Holding a round glass pane up in the lid of a wafer baking chamber is this part's whole job. The pane is 128 mm across and lies in a 132 mm seat in the lid's ceiling. Below it is a sponge gasket, 118 mm inside and 131 mm outside, which must be pressed flush with the ceiling and pushes back with up to 250 N.

The ceiling has six M3 threads on a 140 mm circle round the same centre, within a pocket 174 mm square. The view through the 118 mm opening should stay free, and the wafer lies about 20 mm below. It is hot there, up to 170 °C, with solvent vapour, and nothing may flake off onto the wafer. Each year 300 are needed.

Above a wafer a coating is a risk, so the ring is bare stainless 304, passivated, which stands the vapour and the heat. It is laser cut from 1.5 mm sheet and deburred, with no forming.

The inside diameter is 118 mm, level with the gasket's bore, so the sponge is carried over its full width and the view stays free. The outside is 150 mm. That laps 9 mm onto the ceiling beyond the seat, so the ring stops against metal and the seat's depth, not the fitter's hand, sets the squeeze on the glass.

Six 3.4 mm holes on the 140 mm circle share the 250 N, about 42 N for each M3 screw. They leave 3.3 mm of metal to the outer edge, more than twice the thickness.

The model, in build123d:

```python
"""Window ring."""

from math import cos, radians, sin
from build123d import *

CLEAR = {3: 3.4, 4: 4.5, 5: 5.5}  # clearance holes
SHEET = 1.5
WINDOW = 118
RING_D = 150
RING_SCREWS = 140
UP = (Align.CENTER, Align.CENTER, Align.MIN)


def polar(r, angle):
    return r * cos(radians(angle)), r * sin(radians(angle))


RING_HOLES = [polar(RING_SCREWS / 2, 60 * k) for k in range(6)]


def sleeve(outside, bore, length):
    with BuildPart() as ring:
        Cylinder(outside / 2, length, align=UP)
        Hole(bore / 2)
    return ring.part


with BuildPart() as ring:
    add(sleeve(RING_D, WINDOW, SHEET))
    with Locations(RING_HOLES):
        Hole(CLEAR[3] / 2)

result = ring.part
```
